Two upright linear actuators raise the coupling pins of a towing robot. They need a common footing across the chassis, which also carries a small motion sensor. Zero is the robot's middle, and heights are from the floor.

1. Side plates of the chassis: mild steel, inner faces at y = ±197.5. Between x = -65 and 50 they are cut away below a height of 190 mm.
2. Actuator feet stand at a height of 200 mm, each held by an M6 screw from above, at x = 0, y = ±87 and ±153.
3. Motion sensor: two M4 screws from above at x = 0, y = ±24.
4. Drive motors swing up to a height of 183 mm underneath; stay above 187 mm.
5. Each actuator presses down with up to 700 N at y = ±120.

Yearly need: 300.

The footing is a beam 395 mm long with two loads, each 77.5 mm from its end. With hinged ends the moment between them is 700 × 77.5 = 54 N m.

Flat bar 50 × 8 mm in S235 suits this. At an M6 hole 44 mm of width is left, and the stress is 116 MPa. A 5 mm bar would reach about 300 MPa there, beyond yield. The underside lies at 192 mm, 9 mm over the motors at the top of their swing.

Stock bar only needs sawing to length, drilling and tapping. All screws come from above and the motors fill the space below, so the six holes are threaded and take no nuts. The bar is welded to the side plates along its top and its edges. Its underside is only 2 mm above their cut-outs, which leaves no room for a bead there.

The part in CadQuery (millimetres):

```python
"""Actuator bridge. z = 0 is its underside, 192 mm above the floor."""

import math
import cadquery as cq

WEB_T = 5
SPINE_Y = 200
SPINE_IN = SPINE_Y - WEB_T / 2
TOW_Y = 120
ACTUATOR_ROD = 20
BRIDGE_W = 50
BRIDGE_T = 8
EAR_SCREW_AT = 23
EAR = 12
IMU = (36, 36, 18)
IMU_AT = (0, 0)
BOTH = (-1, 1)


def corners(x, y):
    return [(a * x, b * y) for a in BOTH for b in BOTH]


def shifted(points, origin, turn=0):
    c, s = math.cos(math.radians(turn)), math.sin(math.radians(turn))
    return [(origin[0] + c * x - s * y, origin[1] + s * x + c * y) for x, y in points]


def ear_holes(size, origin=(0, 0)):
    """Fixing holes of a bought case: four, or two on a small one."""
    y = (size[1] + EAR) / 2
    return shifted(corners(size[0] / 2 - 8, y) if size[0] >= 100 and size[1] > 30 else [(0, -y), (0, y)], origin)


TOW_PINS = [(0, s * TOW_Y) for s in BOTH]
EAR_HOLES = [(x, y + s * (ACTUATOR_ROD / 2 + EAR_SCREW_AT)) for x, y in TOW_PINS for s in BOTH]

bridge = (
    cq.Workplane("XY")
    .box(BRIDGE_W, 2 * SPINE_IN, BRIDGE_T, centered=(True, True, False))
    .faces(">Z")
    .workplane(origin=(0, 0, BRIDGE_T))
    .pushPoints(ear_holes(IMU, IMU_AT))
    .hole(4)
    .pushPoints(EAR_HOLES)
    .hole(6)
)

result = bridge
```
